We need a plain bearing for the 12 mm f7 rod of an air cylinder (11.966 to 11.984 mm), 5,000 a year.

It sits in an 18 H7 hole in the front cover. From the cover's inner face, the hole runs 8 mm to a shoulder, and its last 1.1 mm is widened to 18.8 mm. The bush goes in from the inner face, must not stand out of it, and must stay put without any other fastener. It also keeps the rod seal in its seat beyond the shoulder, and 10 bar air has to get past it to that seal.

The rod slides at up to 500 mm/s, from -20 to 80 °C, lightly greased. An outside slide takes the side loads. Copper alloys and PTFE are not allowed.

With bronze and PTFE linings barred, acetal suits a lightly loaded, greased rod. It is turned, bore and outside in one chucking, because moulding would not hold the running fit. The bore is 12.03 H8, which clears the largest rod by 0.046 mm.

A 2.5 mm slit through one side does three jobs. It lets the ring close for fitting, takes up the plastic's growth at 80 °C, and passes air to the rod seal.

The leading end carries a 0.3 mm barb with a 30° ramp in front and a square face behind. To pass the 18 mm hole, the ring must close by π x 0.6 = 1.9 mm, which the slit allows. The barb then opens into the widened end of the hole. Once the rod is inside, the bush can't close far enough to come out.

The length is 7.5 mm, so the plain end lies 0.5 mm inside the cover's inner face while the bush is against the shoulder. Nothing holds it there: the barb's square face is 0.85 mm from the end and the widened part is 1.1 mm long, so the rod can drag the bush 0.25 mm back toward the inner face. A bush of the full 8 mm would then stand out by that much; this one is still 0.25 mm inside.

The model, in CadQuery:

```python
"""Rod bush. A slit sleeve with a barb on the end that goes in first; Z = 0 at the plain end"""

import math
import cadquery as cq

LEAD_ANGLE = 30  # of the barb's ramp, to the axis
BUSH_SEAT_D, BUSH_L = 18, 7.5  # seat H7, bush h7; 0.5 shorter than the seat, to stay inside the cover when the rod drags it
BUSH_ID = 12.03  # H8
BUSH_SLIT = 2.5  # closes to let the barb in, takes up the growth with heat, and passes the air to the rod seal
BARB, BARB_L = 0.3, 0.85  # once the rod is in, it can't leave its groove
CHAMFER = 0.3
LEAD = math.tan(math.radians(LEAD_ANGLE))


def half_section(points):
    """A closed outline of (radius, z) in the XZ plane, to be revolved about Z."""
    return cq.Workplane("XZ").polyline(points).close()


inner, outer = BUSH_ID / 2, BUSH_SEAT_D / 2
bush = (
    half_section([
        (inner + CHAMFER, 0), (outer, 0), (outer, BUSH_L - BARB_L), (outer + BARB, BUSH_L - BARB_L),
        (outer + BARB, BUSH_L - BARB / LEAD), (outer, BUSH_L), (inner + CHAMFER, BUSH_L),
        (inner, BUSH_L - CHAMFER), (inner, CHAMFER)])
    .revolve(360, (0, 0, 0), (0, 1, 0))
    .cut(cq.Workplane("XY").box(BUSH_SLIT, BUSH_SEAT_D, BUSH_L, centered=(True, False, False)))
)

result = bush
```
